Each fan needs four of these to move the air, so 200,000 a year. Positions are from the motor's axis, along the part's centre line. A steel bracket beneath it has three M5 screw holes: one at 117 mm on the centre line, and two at 167 mm, 42 mm to either side. The tip must lie between 475 and 600 mm out. The underside takes a decorative panel 1.2 mm thick, which must not stand proud. The panel runs from 233 to 476.5 mm and widens from about 49 to 64 mm, with rounded corners. Speed stays below 429 rpm, which pulls the part outward with about 110 N; dusting presses 15 N down at 510 mm. It should look like dark wood, stay light and cost little, in a dry room.

Low cost and a wood look point to MDF, routed to shape, then covered with a wood-grain foil and varnished so that the edges are sealed. Solid timber would cost more and could warp.

At 5 mm thick the part weighs roughly 0.16 kg. Dusting gives 15 x 343 = 5,145 Nmm at the outer screws, where the board is about 103 mm wide less two holes: 13 MPa, a little over half of the 23 MPa or so that thin MDF bears in bending.

The plan runs from 107.5 mm to a pointed tip at 535 mm and widens to about 122 mm. The 5.5 mm screw holes keep almost 7 mm of board to the edge. The outward pull bears on them with 110 / (3 x 5 x 5) = 1.5 MPa.

The panel's pocket is 1.5 mm deep, so the panel lies 0.3 mm below the surface, with 0.5 mm of play all round. The section through the pocket, with 3.5 mm left above the panel, also sees about 13 MPa.

The part in CadQuery (millimetres):

```python
"""Blade."""

import math

import cadquery as cq

M5_HOLE = 5.5
BLADE_HOLES = [(117, 0), (167, -42), (167, 42)]
BLADE_T, BLADE_TIP = 5, 535
BLADE_OUTLINE = [(107.5, 19, 12), (134, 50.5, 45), (517, 61.5, 20), (524, 20, 60), (BLADE_TIP + 0.5, 0, 2)]
CANE_OUTLINE = [(233, 10, 20), (243, 24.5, 18), (469, 32.5, 14), (479, 0, 55)]
RECESS_DEPTH = 1.5
RECESS_PLAY = 0.5


def symmetric(half):
    """The closed outline whose upper half runs through these rounded corners."""
    corners = half + [(x, -y, r) for x, y, r in reversed(half) if y]
    corners.reverse()
    points = [cq.Vector(x, y, 0) for x, y, _ in corners]
    outline = cq.Workplane("XY")
    for i, (_, _, r) in enumerate(corners):
        corner = points[i]
        back = (points[i - 1] - corner).normalized()
        ahead = (points[(i + 1) % len(points)] - corner).normalized()
        inward = (back + ahead).normalized()
        half_angle = back.getAngle(ahead) / 2
        setback = r / math.tan(half_angle)
        start = corner + back * setback
        middle = corner + inward * (r / math.sin(half_angle) - r)
        end = corner + ahead * setback
        if i == 0:
            outline = outline.moveTo(start.x, start.y)
        else:
            outline = outline.lineTo(start.x, start.y)
        outline = outline.threePointArc((middle.x, middle.y), (end.x, end.y))
    return outline.close()


recess = symmetric(CANE_OUTLINE).offset2D(RECESS_PLAY).extrude(RECESS_DEPTH)

blade = (
    symmetric(BLADE_OUTLINE)
    .pushPoints(BLADE_HOLES)
    .circle(M5_HOLE / 2)
    .extrude(BLADE_T)
    .cut(recess)
)

result = blade
```
